Turned by a gearbox at 425 rpm unloaded and an estimated 360 rpm loaded, this screw must drive a greased bronze nut at 20 mm/s or more under 1,100 N and at no more than 32 mm/s unloaded, hold its position unpowered, and stand 11,350 N either way. It rests with a shoulder at z = 0 on a hub 53.5 mm long, bored 12 mm, that drives it through a 4 x 4 x 25 mm key and is clamped from below by an M10 locknut, for whose tightening the screw must be held. The nut has 26 mm of thread and its lower end travels from z 4.5 to z 204.5, and above it the screw runs inside a rod bored 24 mm; at z 238.5 a shoulder screw with an M6 thread fixes a steadying bush to the screw's end. We need 6,000 a year.

Lead settles both speed and holding. With 4 mm the nut moves 425 x 4 / 60 = 28 mm/s unloaded and about 24 mm/s loaded; 5 mm would give 35 mm/s, too fast. On an 18 mm trapezoidal thread, 4 mm is a lead angle of 4.5°, below the 6.5° or so of friction in greased bronze on steel, so the load can't turn the screw.

The M10 tail is the weakest section when pulled: 11,350 / 58 mm² = 196 MPa, which C45 stands. As a strut, at 13.3 mm (139 mm²) and 205 mm free, the screw has a slenderness of 205 / 3.325 = 62, too stocky for Euler's formula. By Johnson's, with a yield of 305 MPa for normalised C45, it would fail only at 139 x (305 - 305² x 62² / (4π² x 210,000)) = 36 kN, three times the load.

The 12 mm shank stops 4 mm short of the hub's lower end, so the locknut clamps the hub and not the shank. Flats 11 mm apart at the tip hold the screw for tightening without touching the thread.

It is turned and threaded between centres, with a 7 mm run-out groove, then polished to spare the bronze.

CAD program (CadQuery, mm):

```python
"""Lead screw."""

from math import radians, tan
import cadquery as cq

STROKE = 200
PITCH = {3: 0.5, 4: 0.7, 5: 0.8, 6: 1, 10: 1.5}
GASKET_GAP = 0.45
CASE_H = 41 - GASKET_GAP
FLOOR = 5
CASE_BOSS = 4
TUBE_PAD = 17
SPOT = 0.5
RACE = 1
CAGE = 2
SHIM = 0.5
HUB_BORE = 12
HUB_FOOT = -12
HUB_TOP = 41.5
KEY_W = 4
KEY_L = 25
KEY_Z = -25
KEY_DEPTH = 2.5
EYE_L = 28.5
EYE_NUT_H = 5.5
CASE_Z = EYE_L + EYE_NUT_H + CASE_BOSS
REAR_SEAT = CASE_Z + FLOOR - SPOT
REAR_L = REAR_SEAT + 6
SCREW_D = 18
LEAD = 4
SCREW_ROOT = 13.5
THREAD_TIP = 1.4
COLLAR, RUN_OUT, RUN_OUT_D, TAIL_D, TAIL_L, TIP_TAP = 3, 7, 13.3, 10, 13.5, 13
TAIL_Z = HUB_FOOT - HUB_TOP + 4
SCREW_FOOT = TAIL_Z - TAIL_L - 1
NUT_THREAD = 26
SPANNER_AF, SPANNER_FLAT, SPANNER_L = 11, 7, 8  # flats hold the screw while its locknut is tightened
BUFFER_T = 3
COVER_Z = CASE_Z + CASE_H + GASKET_GAP
HUB_Z = REAR_L + SHIM + 2 * RACE + CAGE
SCREW_Z = HUB_Z + HUB_TOP
NUT_Z = COVER_Z + TUBE_PAD + BUFFER_T
ROD_Z = NUT_Z + NUT_THREAD
TIP_Z = ROD_Z + STROKE + SPANNER_L
SCREW_L = TIP_Z - SCREW_Z
SCREW = [(8, SCREW_FOOT), (TAIL_D, SCREW_FOOT + 1), (TAIL_D, TAIL_Z - 1), (HUB_BORE - 0.03, TAIL_Z), (HUB_BORE - 0.03, 0),
         (SCREW_D, 0), (SCREW_D, COLLAR), (RUN_OUT_D, COLLAR), (RUN_OUT_D, COLLAR + RUN_OUT),
         (SCREW_D, COLLAR + RUN_OUT), (SCREW_D, SCREW_L - SPANNER_L - 2), (RUN_OUT_D, SCREW_L - SPANNER_L), (RUN_OUT_D, SCREW_L)]


def ring_section(points):
    return cq.Workplane("XZ").polyline([(d / 2, z) for d, z in points]).close()


def thread_turn(root_d, open_d):
    """One turn of the 30 degree trapezoidal groove."""
    mouth = THREAD_TIP / 2 + abs(open_d - root_d) / 2 * tan(radians(15))
    path = cq.Wire.makeHelix(LEAD, LEAD, root_d / 2)
    groove = ring_section([(root_d, -THREAD_TIP / 2), (open_d, -mouth), (open_d, mouth), (root_d, THREAD_TIP / 2)])
    return groove.sweep(path, isFrenet=True)


def blind(d, depth, pitch):
    """A tapped hole, downward from z = 0."""
    core, end = d - pitch, depth + 1.6 * pitch
    tip = end + core / 2 * tan(radians(20))
    section = ring_section([(0, -tip), (core, -end), (core, -depth), (d, -depth), (d, 0), (0, 0)])
    return section.revolve(360, (0, 0, 0), (0, 1, 0))


def turned(outside):
    """A solid turned piece; the outline runs upward."""
    section = ring_section([(0, outside[0][1]), *outside, (0, outside[-1][1])])
    return section.revolve(360, (0, 0, 0), (0, 1, 0))


def make_key():
    """DIN 6885 A, lying along z with its floor on x = 0."""
    return cq.Workplane("YZ").slot2D(KEY_L, KEY_W, 90).extrude(KEY_W)


turn = thread_turn(SCREW_ROOT, SCREW_D + 0.5).solids().val()
thread = (
    cq.Workplane("XY")
    .pushPoints([(0, 0, z) for z in range(2 * LEAD, int(SCREW_L - SPANNER_L) + LEAD, LEAD)])
    .eachpoint(lambda loc: turn.moved(loc))
)
flats = (
    cq.Workplane("XY", origin=(0, 0, SCREW_L - SPANNER_FLAT))
    .polarArray(SPANNER_AF / 2, 0, 360, 2)
    .box(SCREW_D, SCREW_D, SPANNER_FLAT, centered=(False, True, False))
)

result = (
    turned(SCREW)
    .cut(flats)
    .cut(thread, clean=False)
    .cut(make_key().translate((HUB_BORE / 2 - KEY_DEPTH, 0, KEY_Z)), clean=False)
    .cut(blind(6, TIP_TAP, PITCH[6]).translate((0, 0, SCREW_L)), clean=False)
)
```
